A wafer sensor on a vacuum lid has a three-way panel connector, and this part holds it where the host's plug arrives horizontally from the front. The plug is pushed home with 50 N.

The datum is the middle of a round flange's top face, 70 mm across.
- Two M3 screws enter the flange 20 mm left of the datum, 7.5 ahead and 7.5 behind. They also hold the sensor's own bracket, whose 1.52 mm thick foot lies under your part.
- The connector's centre is 22 left and 21 up. The panel's front face is 14 ahead.
- It snaps in from behind, through an upright opening of 6.2 x 19.8 mm. A notch for its catch, 1.5 deep and 5.4 high, is halfway up the right-hand edge, seen from the front.
- Screw heads on the sensor's bracket reach out to 11.4 left.

Indoor air at 15 to 60 °C, outside the vacuum. 200 a year.

The connector needs an upright panel and the screws need a flat foot, so one folded strip does the job. It is laser cut from stainless 304, bent once, tumbled and passivated.

The plug's push sets the thickness. It acts 18.7 mm above the middle of the foot's sheet, on a strip 18 mm wide and 1.52 thick: 50 x 18.7 / (18 x 1.52² / 6) = 135 MPa, against a yield of about 205. A 1 mm sheet would see about 317 and stay bent.

The foot runs 26 mm back from the panel, in line with the push, so both screws and the heel resist tipping. The opening starts 6.5 mm above the bend, where bending won't distort it. Beside the notch 3.9 mm of sheet remains, and the strip's edge still clears the sensor's screw heads by 2.1 mm.

Once fitted, the connector covers the front screw. So the bracket is screwed down first, through 3.4 mm holes, and the connector snapped in afterwards. The top corners are cut off by 2 mm.

The part in OpenSCAD (millimetres):

```openscad
// Connector bracket.

$fn = 96;

CLEAR_3 = 3.4;  // clearance hole for an M3 screw
BRACKET_SCREW_X = 20;
BRACKET_SCREW_Y = 7.5;
HOOD_T = 1.52;
STAND_T = 1.52;
STAND_W = 18;
STAND_X = -22.5;
STAND_FRONT = -14;
STAND_BACK = 12;
STAND_H = 38.5;
STAND_CORNER = 2;
PLUG_X = -22;
PLUG_Z = 21;
CUTOUT_W = 6.2;
CUTOUT_H = 19.8;
NOTCH_W = 1.5;
NOTCH_H = 5.4;

eps = 0.01;
t = STAND_T;
wall = STAND_FRONT + t / 2;

// Rectangle from the origin, with the corner at the origin rounded.
module rounded_corner(size, r) {
    hull() {
        translate([r, r]) circle(r);
        translate([r, 0]) square([size[0] - r, size[1]]);
        translate([0, r]) square([size[0], size[1] - r]);
    }
}

// Section of an L-shaped sheet, bent at an inside radius of one thickness.
module folded(t, size) {
    difference() {
        rounded_corner(size, 2 * t);
        translate([t, t]) rounded_corner(size, t);
    }
}

// The connector's panel cut-out with the notch for its catch, in x and z.
module cutout_outline() {
    w = CUTOUT_W / 2;
    h = CUTOUT_H / 2;
    n = NOTCH_H / 2;
    translate([PLUG_X, PLUG_Z])
        polygon([[-w, -h], [w, -h], [w, -n], [w + NOTCH_W, -n],
                 [w + NOTCH_W, n], [w, n], [w, h], [-w, h]]);
}

module stand() {
    difference() {
        translate([STAND_X, STAND_FRONT, HOOD_T])
            rotate([90, 0, 90])
                linear_extrude(STAND_W, center = true)
                    folded(t, [STAND_BACK - STAND_FRONT, STAND_H - HOOD_T]);

        // Chamfered top corners
        for (side = [-1, 1])
            translate([STAND_X + side * STAND_W / 2, wall, STAND_H])
                rotate([0, 45, 0])
                    cube([STAND_CORNER * sqrt(2), 2 * t, STAND_CORNER * sqrt(2)], center = true);

        // Connector cut-out
        translate([0, wall, 0])
            rotate([90, 0, 0])
                linear_extrude(2 * t, center = true)
                    cutout_outline();

        // Screw holes
        for (y = [-BRACKET_SCREW_Y, BRACKET_SCREW_Y])
            translate([-BRACKET_SCREW_X, y, HOOD_T - eps])
                cylinder(h = t + 2 * eps, d = CLEAR_3);
    }
}

stand();
```
